In the electronics bay of a spraying drone, the flight controller has to sit above the power board on four M3 pillars, 52 mm ahead of and behind their common centre and 25 mm to each side. The controller measures 72 x 48 x 16 mm, weighs 85 g and rests on a 64 x 42 x 2 mm damping pad; the tank's floor is 26 mm above the pillars' tops, and two live battery lugs up to 20 mm wide stand at the same level as the pillars' tops, on terminals 68 mm behind the centre and 15 mm to each side. The yearly need is 300.

This is a flat carrier with a short circuit to avoid. A 1.5 mm aluminium sheet, laser cut, spans the pillars without ribs or bends. With pad and controller it stacks to 19.5 mm, under the 26 mm available.

The sheet measures 116 x 60 mm, which leaves 6 mm beyond the pillar centres at the ends and 5 mm at the sides. The corners have a 4 mm radius, and the four holes are 3.4 mm for M3.

A plain rectangle would come within 10 mm of the terminal centres and touch the lugs. I cut the rear edge back to a 14 mm radius round each terminal, which keeps 4 mm of air to a 20 mm lug. About 3 mm of metal remains between each cut and the nearest screw hole.

The part in OpenSCAD (millimetres):

```openscad
// Controller shelf.

$fn = 96;

CORNERS = [[1, 1], [-1, 1], [-1, -1], [1, -1]];  // front left, rear left, rear right, front right
CLEAR = 3.4;  // M3
BOARD_R = 4;
BOARD_SCREWS = [for (c = CORNERS) [c[0] * 52, c[1] * 25]];
MAIN_LEADS = [[-68, -15], [-68, 15]];
SHELF_SIZE = [116, 60];
SHELF = 1.5;
LUG_ROOM = 28;  // the shelf lies level with the battery leads' lugs (DIN 46235, 16 mm2, M8), and is cut back round each terminal

// holes: a list of [places, diameter]
module drilled_card(size, thickness, holes) {
    linear_extrude(thickness)
        difference() {
            offset(r = BOARD_R)
                square([size[0] - 2 * BOARD_R, size[1] - 2 * BOARD_R], center = true);
            for (h = holes, place = h[0])
                translate(place)
                    circle(d = h[1]);
        }
}

drilled_card(SHELF_SIZE, SHELF, [[BOARD_SCREWS, CLEAR], [MAIN_LEADS, LUG_ROOM]]);
```
